A wound motor core needs its coils held, insulated and cooled. Taking the core's front face as zero, the core runs back to 15.05 mm and its tooth faces are 61 mm in diameter; magnets of 61.9 mm bore turn round them and are slid on from behind. Wires stand up to 4.15 mm in front and reach 17.9 mm behind. The aluminium hub inside is 40 mm across in front of the core, where polyimide tape covers its first 4 mm under the wires, and ends 16 mm behind zero, at 36.9 mm diameter. A flat ring board, 60 mm outside and 41 mm inside, is glued on the front, and eight leads pass up to it. Behind, a rotating spigot comes as near as 20 mm. The copper loses 13 W and may reach 120 °C; the cold limit is -20 °C. We make 2,000 stators a year.

Heat has to cross from the wires to the core, and the slots are too narrow to fill by hand. Alumina-filled epoxy, poured under vacuum in a split mould, gets between the coils and bonds to the hub.

The outside is 61 mm, flush with the teeth: the mould shuts on the tooth faces, and the gap to the magnets stays 0.45 mm. In front the resin stops at 4.5 mm, which covers the highest wire by 0.35 mm and gives the board a flat bed. Its front edge is broken by only 0.3 mm, so the whole board is supported.

Behind, it reaches 4.2 mm past the core, with 1.35 mm over the end turns and 0.75 mm left to the spigot at its nearest. A 1.9 mm bevel there leads the rotor on and still leaves over 0.4 mm of resin outside the coils. The mould's plug shuts on the hub's flat end, a ring from 34 to 36.9 mm in diameter, and from there the bore opens as a cone to 44 mm.

The part in build123d (millimetres):

```python
"""Potting."""

import math
from build123d import *

TEETH = 24
TOOTH_PITCH = 360 / TEETH
STATOR_D = 61
SHEET, SHEETS = 0.35, 43
STACK = SHEET * SHEETS  # pressed and bonded to within 0.3 of this, with a sheet more or less as gauge and varnish ask
SLOT_MOUTH = 1.7  # between two crowns, with parallel sides
TOOTH_W = 3.2
CORE_BORE = 38
HUB_D = 40
SEAT_L = 16  # takes the longest stack ahead of its lead-in
SEAT_D = CORE_BORE - 0.08  # bond line under the core
LEAD_IN = 0.5
COAT_T = 0.15
TAPE_W = 4
WIRE_D, WIRE_BEND_R = 1.1, 1.1
TURNS, TURN_PITCH, FIRST_TURN_X = 6, 1.15, 22.9
LEG_Y = TOOTH_W / 2 + COAT_T + WIRE_D / 2
END_TURN_R = math.hypot(LEG_Y, TURN_PITCH / 2)  # of the front turns, which step on by one pitch
LINK_Z = 3.5
JOG_L = 2.4  # the shortest run between two bends
COILS = [(0, 1), (-1, -1), (-2, 1), (-3, -1), (-12, -1), (-13, 1), (-14, -1), (-15, 1)]  # teeth from the first, hand
PHASES = {"U": (1, -1), "V": (5, 1), "W": (9, -1)}  # first tooth, hand
NEAR_LINK_Z = 3.6  # a link to the near side of the next tooth passes over its own coil's lead
FAR_LINK_R = 21.8  # one to the far side turns in here, to cross that tooth's root
LANE_R, LANE_CHORDS = 20.8, 12  # the crossovers between two groups of coils lie round the taped hub, clear of the teeth that are still bare
LANES = {"W": 1.2, "V": 2.35, "U": LINK_Z}  # their levels, in the order of winding
BEAD_D, BEAD_L, BEAD_Z, BEAD_LEAD_D = 1.2, 2.8, LINK_Z, 0.3
POT_FRONT, POT_FRONT_EDGE = 4.5, 0.3
POT_BACK, POT_BACK_EDGE = 4.2, 1.9
POT_BACK_BORE = 44  # a cone from the hub's end, on which the mould shuts
IMPREGNATED, YOKE_ROOM_D = 0.02, 51  # the resin between a coil's wires and at the slots' floor is left out
BOARD_T = 0.8
BOARD_TOP = POT_FRONT + BOARD_T
PAD_R = 23.5
TERMINAL_ANGLES, STAR_ANGLES = {"U": 21, "V": 75, "W": 140}, {"U": 157, "V": 212, "W": 270}
LEAD_PROUD = 0.6
NTC_PADS = ((25.7, 92.5), (24.4, 88.5))
ON_BASE = (Align.CENTER, Align.CENTER, Align.MIN)


def polar(radius, angle, z=0):
    return Vector(radius, 0, z).rotate(Axis.Z, angle)


def turned(profile):
    """The half section of a turned piece, from (diameter, z) corners."""
    with BuildSketch(Plane.XZ) as section:
        Polygon(*[(d / 2, z) for d, z in profile], align=None)
    return section.sketch


def mouth_corner(x, coat=0):
    """Where a slot's mouth meets the line across the tooth at x."""
    half = math.radians(TOOTH_PITCH / 2)
    return x, (x * math.sin(half) - SLOT_MOUTH / 2 + coat) / math.cos(half)


def at_level(point, z):
    return Vector(point.X, point.Y, z)


def coil_places():
    """Every coil is wound from the root to the crown: low in a slot, no wire passes between two finished turns."""
    return [FIRST_TURN_X + k * TURN_PITCH for k in range(TURNS)]


def coil_legs(tooth, hand):
    """Where one coil's twelve legs cross the stack's front face, in the order of winding: down one side, up the other."""
    return [Vector(x, side * LEG_Y).rotate(Axis.Z, tooth * TOOTH_PITCH) for x in coil_places() for side in (hand, -hand)]


def corner_bends(corners):
    """The bend at each inner corner of a free run of wire."""
    bends = []
    for before, corner, after in zip(corners, corners[1:], corners[2:]):
        way_in, way_out = (corner - before).normalized(), (after - corner).normalized()
        half = math.radians(way_in.get_angle(way_out)) / 2
        middle = corner + (way_out - way_in).normalized() * WIRE_BEND_R * (1 / math.cos(half) - 1)
        bends.append((corner - way_in * WIRE_BEND_R * math.tan(half), middle, corner + way_out * WIRE_BEND_R * math.tan(half)))
    return bends


def link(start, end, slot_angle, hand):
    """From a finished coil's crown over its end turns to the root of its neighbour, and across that root if the neighbour begins on its far side."""
    way = [polar(FAR_LINK_R, slot_angle, END_TURN_R), at_level(end, END_TURN_R)] if hand > 0 else [at_level(end, NEAR_LINK_Z)]
    return [start, at_level(start, LINK_Z), *way, end]


def crossover(start, end, slot_angle, level):
    """From one group's last crown over that coil to the hub, and clockwise round it to the opposite group."""
    step = (slot_angle - math.degrees(math.atan2(end.Y, end.X))) % 360 / LANE_CHORDS
    lane = [polar(LANE_R, slot_angle - k * step, level if k else LINK_Z) for k in range(LANE_CHORDS + 1)]
    return [start, at_level(start, LINK_Z), *lane, at_level(end, level), end]


def lead(leg, angle):
    """From a coil's leg across to its pad, and up through the board; a short step is taken on a slant."""
    slant = math.sqrt(max(JOG_L**2 - (polar(PAD_R, angle) - leg).length ** 2, 0))
    return [leg, at_level(leg, LINK_Z - slant), polar(PAD_R, angle, LINK_Z), polar(PAD_R, angle, BOARD_TOP + LEAD_PROUD)]


def phase_layout(phase):
    """A phase's eight coils, and the nine free runs of wire before, between and after them."""
    first, hand = PHASES[phase]
    coils = [coil_legs(first + tooth, hand * way) for tooth, way in COILS]
    between = []
    for k, (tooth, way) in enumerate(COILS[:-1], 1):
        start, end, slot_angle = coils[k - 1][-1], coils[k][0], (first + tooth - 0.5) * TOOTH_PITCH
        between.append(crossover(start, end, slot_angle, LANES[phase]) if k == len(COILS) // 2 else link(start, end, slot_angle, hand * way))
    return coils, [lead(coils[0][0], TERMINAL_ANGLES[phase])[::-1], *between, lead(coils[-1][-1], STAR_ANGLES[phase])]


def bent_wire(start, bends, end):
    with BuildPart() as wire:
        with BuildLine() as path:
            for here, bend in zip([start, *(bend[-1] for bend in bends)], bends):
                Line(here, bend[0])
                ThreePointArc(*bend)
            Line(bends[-1][-1], end)
        with BuildSketch(Plane(start, z_dir=bends[0][0] - start)):
            Circle(WIRE_D / 2)
        sweep(path=path.wire(), clean=False)
    return wire.part


def make_thermistor():
    """It is tacked to a coil's end turns with a drop of epoxy, under its two pads."""
    ends = [polar(*pad, BEAD_Z) for pad in NTC_PADS]
    with BuildPart() as thermistor:
        with Locations(Plane((ends[0] + ends[1]) / 2, z_dir=ends[1] - ends[0])):
            Cylinder(BEAD_D / 2, BEAD_L)
        with Locations(*ends):
            Cylinder(BEAD_LEAD_D / 2, BOARD_TOP - BEAD_Z, align=ON_BASE)
    return thermistor.part


def potted_rooms():
    """What stands in the resin: yoke, wound teeth, crowns, the free runs of wire, the thermistor, and a ring for the hub's tape and the gaps under the crossovers."""
    skin = WIRE_D / 2 + IMPREGNATED
    inner_x, outer_x = FIRST_TURN_X - skin, FIRST_TURN_X + (TURNS - 1) * TURN_PITCH + skin
    side = [mouth_corner(x, COAT_T) for x in (outer_x, STATOR_D / 2 + 1)]
    with BuildPart() as wound_tooth:
        with BuildSketch(Plane.YZ.offset(inner_x)):
            SlotOverall(STACK + 2 * (END_TURN_R + skin), 2 * (LEG_Y + skin), rotation=90)
        extrude(amount=outer_x - inner_x)
        with BuildSketch():
            Polygon(*[(x, -y) for x, y in side], *side[::-1], align=None)
        extrude(amount=STACK / 2 + COAT_T, both=True)
    with BuildPart() as core:
        with Locations((0, 0, -STACK / 2)):
            Cylinder(YOKE_ROOM_D / 2, STACK + 2 * COAT_T)
            with PolarLocations(0, TEETH):
                add(wound_tooth.part)
        Cylinder(LANE_R + skin / 2, TAPE_W, align=ON_BASE)
    runs = [run for phase in PHASES for run in phase_layout(phase)[1]]
    return [core.part, make_thermistor(), *(bent_wire(run[0], corner_bends(run), run[-1]) for run in runs)]


def potting_profile():
    back = -STACK - POT_BACK
    return [(HUB_D, POT_FRONT), (STATOR_D - 2 * POT_FRONT_EDGE, POT_FRONT), (STATOR_D, POT_FRONT - POT_FRONT_EDGE),
            (STATOR_D, back + POT_BACK_EDGE), (STATOR_D - 2 * POT_BACK_EDGE, back), (POT_BACK_BORE, back),
            (SEAT_D - 2 * LEAD_IN, -SEAT_L), (SEAT_D, LEAD_IN - SEAT_L), (SEAT_D, 0), (HUB_D, 0)]


rooms = potted_rooms()
with BuildPart() as potting:
    revolve(turned(potting_profile()), Axis.Z)
    add(rooms, mode=Mode.SUBTRACT)

result = potting.part
```
